An air piston swings a vacuum door through 90° by a pinion of 32 teeth, module 1, 12 mm wide. Only the eleven teeth that mesh are left on it; the rest is cut back to a radius of 10 mm, clear of the piston's round body. Measured from the closed end of its barrel, the bore is 28 mm wide up to 36 mm, then 30 mm up to the cover at 117 mm. The pinion's axis lies at 50 mm, 26 mm off the bore's axis, and its opening breaks the bore from 35 to 65 mm. Air at 5 bar acts on either end; the door itself stops the travel. Two magnetic switches lie 3 to 4 mm under the bore on the pinion's side, at 6 and 95 mm. Each must close near its end of travel, when a 4 × 3 mm magnet comes within 8 to 9 mm along the bore. The piston goes in from the cover's end. 100 a year.

A quarter turn of a 16 mm pitch radius needs 25.1 mm of travel. The piston is 89 mm long, so it starts 2 mm off the floor and ends 1 mm short of the cover.

One ring sits at each end, 5.5 and 81 mm along, and neither groove reaches the pinion's opening at any point of the travel. The nose is made for the 28 mm bore, so its ring passes that opening loosely on the way in, while still inside the 30 mm bore. Both grooves squeeze a 2.5 mm cord by 15%.

Between the rings a flat carries eleven tooth gaps. At 5 bar the 30 mm end gives 353 N, or 353 / (12 × 1 × 0.48) = 61 MPa in a tooth. Brass bears that, slides well and doesn't shield the magnets, whose pockets are 12 and 59 mm along. Lands and grooves are turned in one chucking; flat, pockets and rack follow.

The part in FreeCAD (millimetres):

```python
"""Actuator piston. A ring at each end, and the rack between them.

z = 0 is the nose's end face, 2 mm off the barrel's closed end when the door is shut; +z points to the cover, -y to the pinion.
ACTUATOR_TO, HINGE_X and PISTON_FROM count from a plane 24 mm off that closed end.
"""

import math
import FreeCAD as App
import Part
from FreeCAD import Vector

X = Vector(1, 0, 0)
Y = Vector(0, 1, 0)
Z = Vector(0, 0, 1)
SLIP = 0.04  # comes off a shaft that slips into a reamed or bored hole
MODULE = 1
ACTUATOR_TO = 100
ACTUATOR_CAP_T = 6
GASKET_T = 0.8
MAGNET_SEAT = (4.1, 3.5)
MAGNETS = (12, 59)
RING_GROOVE_W = 3.4
HINGE_X = 26
HINGE_Z = 13
DOOR_SWING = 90
PINION_TEETH = 32
SECTOR = range(-9, 2)
PISTON_D = 30
PISTON_Z = 39
PISTON_FROM = -22
PISTON_RINGS = (5.5, 81)
PISTON_CORD = 2.5
NOSE_D = 28
NOSE_L = 36
ACTUATOR_END = ACTUATOR_TO - ACTUATOR_CAP_T - GASKET_T
PINION_R = PINION_TEETH * MODULE / 2
PISTON_STROKE = math.radians(DOOR_SWING) * PINION_R
PISTON_L = round(ACTUATOR_END - PISTON_STROKE - PISTON_FROM) - 1  # it stops short of both ends of its barrel
RACK_PITCH, RACK_MIDDLE, RACK_TIPS = math.pi * MODULE, HINGE_X - PISTON_FROM, PISTON_Z - HINGE_Z - PINION_R + MODULE
RACK_FLAT = (RACK_MIDDLE + (SECTOR[0] - 1) * RACK_PITCH, RACK_MIDDLE + (SECTOR[-1] + 1) * RACK_PITCH)


def rod(d, z0, z1):
    return Part.makeCylinder(d / 2, z1 - z0, Vector(0, 0, z0))


def block(x, y, z):
    """A box between two values on each axis."""
    return Part.makeBox(x[1] - x[0], y[1] - y[0], z[1] - z[0], Vector(x[0], y[0], z[0]))


def turned(*profile):
    """A closed profile of (diameter, z), turned about z."""
    points = [Vector(d / 2, 0, z) for d, z in profile]
    section = Part.Face(Part.makePolygon(points + points[:1]))
    return section.revolve(Vector(0, 0, 0), Z, 360)


def ring_core(bore):
    """The floor of a piston's groove, for 15% of squeeze."""
    return bore - 1.7 * PISTON_CORD


MAGNET_POCKETS = [Vector(0, -d / 2, z) for d, z in zip((NOSE_D, PISTON_D), MAGNETS)]
RING_GROOVES = [(ring_core(bore), z - RING_GROOVE_W / 2, z + RING_GROOVE_W / 2) for z, bore in zip(PISTON_RINGS, (NOSE_D, PISTON_D))]

mouth, floor = (RACK_PITCH / 4 + depth * MODULE * math.tan(math.radians(20)) for depth in (1, -1.25))
root = 2.25 * MODULE - RACK_TIPS
corners = [Vector(-PISTON_D, y, z) for y, z in ((-RACK_TIPS, -mouth), (root, -floor), (root, floor), (-RACK_TIPS, mouth))]
gap = Part.Face(Part.makePolygon(corners + corners[:1])).extrude(X * (2 * PISTON_D))
nose, d = NOSE_D - 2 * SLIP, PISTON_D - 2 * SLIP

piston = turned((0, 0), (nose - 2, 0), (nose, 1), (nose, NOSE_L), (d, NOSE_L + 1), (d, PISTON_L - 1), (d - 2, PISTON_L), (0, PISTON_L))
for core, z0, z1 in RING_GROOVES:
    piston = piston.cut(rod(PISTON_D, z0, z1).cut(rod(core, z0, z1)))
piston = piston.cut(block((-PISTON_D, PISTON_D), (-PISTON_D, -RACK_TIPS), RACK_FLAT))
for k in SECTOR:
    piston = piston.cut(gap.translated(Z * (RACK_MIDDLE + k * RACK_PITCH)))
for at in MAGNET_POCKETS:
    piston = piston.cut(Part.makeCylinder(MAGNET_SEAT[0] / 2, MAGNET_SEAT[1], at, Y))

result = piston
Part.show(result)
```
